Inside a compressed-air filter, air comes down through a ring-shaped space and must be set spinning, so that water drops fly out to the bowl wall. The piece sits between a housing collar, Ø15.1, whose lower face is the datum, and a filter element, Ø19 outside and Ø14 inside, whose top lies 5 mm lower. A threaded M12 stem passes through all three and clamps them; the element also needs centring. The bowl's bore is Ø28.1 here. Air arrives through a Ø10 passage at up to 1,500 l/min free flow and 16 bar, with water and traces of oil. 20,000 pieces a year are wanted.

Fixed slanted vanes spin the air without any moving part. Ten of them stand round a Ø19 hub, 3 mm high and leaning 48° from the axis. They reach Ø27.2 and leave about 0.45 mm to the bowl. This gap is a ring of 39 mm², and seen from above about 100 mm² more stands open between the vanes, together some 40% of the ring-shaped space. So part of the air is turned only weakly or not at all, and how much water is thrown out must be measured at full flow.

The free area between the vanes, square to the flow, is about 160 mm², against 79 mm² in the Ø10 passage, so the vanes don't choke it.

Acetal takes up hardly any water and is injection moulded. Each vane covers 4.8 mm round the circle, while the pitch at the hub is 6.0 mm. Seen from above the vanes don't overlap, so the mould opens straight, with no slides.

The hub is 5 mm high and carries the clamping load. Its bore clears the M12 stem, and a Ø13.8 spigot, 2 mm long, centres the element.

The model, in build123d:

```python
"""Deflector. z points up from the hub's lower face, which lies on the element, 5 mm below the collar's lower face."""

import math
from build123d import *

DEFLECTOR_H = 5
VANE_H = 3
VANE_R = 13.6
VANES = 10
ELEMENT_D = 19
ELEMENT_BORE = 14


def rounded(outline):
    """A face from corners (u, v), or (u, v, corner radius)."""
    with BuildSketch() as section:
        Polygon(*[p[:2] for p in outline], align=None)
        for p in outline:
            if len(p) == 3:
                fillet(section.vertices().sort_by_distance(p[:2])[0], p[2])
    return section.sketch


def revolved(*outline):
    """A body of revolution about z from corners (r, z)."""
    with BuildPart() as body:
        with BuildSketch(Plane.XZ):
            add(rounded(outline))
        revolve()
    return body.part


def pin(d, z0, z1, x=0, y=0, draft=0):
    """An upright round pin from z0 to z1, thinner toward z1 by its draft."""
    r = d / 2
    return Pos(x, y) * revolved((0, z0), (r, z0), (r - abs(z1 - z0) * math.tan(math.radians(draft)), z1), (0, z1))


def prism(plane, outline, start, end, draft=0):
    """A polygon on the plane, extruded from start to end along the plane's normal."""
    with BuildPart() as body:
        with BuildSketch(plane.offset(start)):
            add(rounded(outline))
        extrude(amount=abs(end - start), dir=plane.z_dir * math.copysign(1, end - start), taper=draft)
    return body.part


def vane_section():
    return [(-2.4, 0), (-0.9, 0), (2.4, VANE_H), (0.9, VANE_H)]


with BuildPart() as deflector:
    with PolarLocations(0, VANES):
        add(prism(Plane.YZ, vane_section(), 8, VANE_R + 1))
    add(pin(2 * VANE_R, 0, VANE_H), mode=Mode.INTERSECT)
    add(revolved((6.2, -2), (ELEMENT_BORE / 2 - 0.1, -2), (ELEMENT_BORE / 2 - 0.1, 0), (ELEMENT_D / 2, 0), (ELEMENT_D / 2, VANE_H), (ELEMENT_D / 2 - 0.2, DEFLECTOR_H), (6.1, DEFLECTOR_H)))

result = deflector.part
```
